At the front of each thigh a sprung rod of a lifting exoskeleton ends in a small motion sensor. It needs a closed end that protects it and won't catch on clothing or furniture. Datum: the rod's tip, measured along its axis.

- The sensor sits in a nylon carrier, 22.4 mm in diameter, bonded on the rod from 35 mm behind the tip to 3 mm beyond it. Nothing stands outside that diameter.
- A corrugated sleeve, 28.5 mm outside, comes up from behind and stops 28 mm behind the tip. The end piece must hold it there and continue its outline.
- Free for fixing: 10 mm behind the tip, a 2.3 mm radial hole in the carrier leads into a 3.2 mm cross hole in the 7 mm rod.
- It must come off for access to the sensor.
- Knocks, sweat and dust; 80 a year.

A plain thimble does all of this, with its screw sunk flush. It is printed in PA12 powder, which takes knocks and needs no mould for 80 a year.

The outside is 28.5 mm, so it runs on from the sleeve without a step, and its rim closes the sleeve's end. The bore is 23 mm, 0.3 mm clear of the carrier all round, and widens by 0.6 mm a side at the mouth so that it starts easily over carrier and sensor. That leaves a wall of 2.75 mm.

The nose reaches 10 mm beyond the rod's tip and is rounded at 10 mm radius, so it slides off cloth and chair edges. Its floor is 6.7 mm thick in the middle; at the rounded shoulder, where knocks land too, the wall thins to 2.0 mm.

One 3.4 mm hole, with a 90° countersink 6.8 mm across, takes a countersunk 2.9 x 16 mm tapping screw. The screw reaches through the carrier's wall and 5.5 mm into the rod, so the cap cannot pull off or turn.

A pan head would catch on clothing: it is 2.4 mm high, and on a flat seat 1.25 mm deep it stands 1.15 mm proud. A seat deep enough to hide it leaves only 0.35 mm of wall. The countersunk head lies flush, and its countersink, 1.7 mm deep, leaves 1.05 mm.

The part in CadQuery (millimetres):

```python
"""Bow cap. A thimble over the sensor, which closes the thigh sleeve. Its screw goes through the carrier into the rod's cross hole."""

import cadquery as cq

CONDUIT_23 = (28.5, 23)
SPACER_D = 22.4
BOW_CAP_L = 28
BOW_CAP_NOSE = 10
BOW_SCREW = 10
CARRIER_TO = 3
M3_HOLE = 3.4
M3_SINK = 6.8
PRINT_PLAY = 0.3  # a side, between a printed piece and what it fits


def turned(profile):
    """A solid of revolution about z from (radius, z) points."""
    return cq.Workplane("XZ").polyline(profile).close().revolve(360, (0, 0, 0), (0, 1, 0))


r, bore, floor = CONDUIT_23[0] / 2, SPACER_D / 2 + PRINT_PLAY, CARRIER_TO + PRINT_PLAY
cap = (
    turned([(0, floor), (bore, floor), (bore, 0.6 - BOW_CAP_L), (bore + 0.6, -BOW_CAP_L), (r, -BOW_CAP_L), (r, BOW_CAP_NOSE), (0, BOW_CAP_NOSE)])
    .edges(">Z")
    .fillet(BOW_CAP_NOSE)
    .copyWorkplane(cq.Workplane("ZY", origin=(-r, 0, -BOW_SCREW)))
    .pushPoints([(0, 0)])
    .cskHole(M3_HOLE, M3_SINK, 90, depth=r)
)

result = cap
```
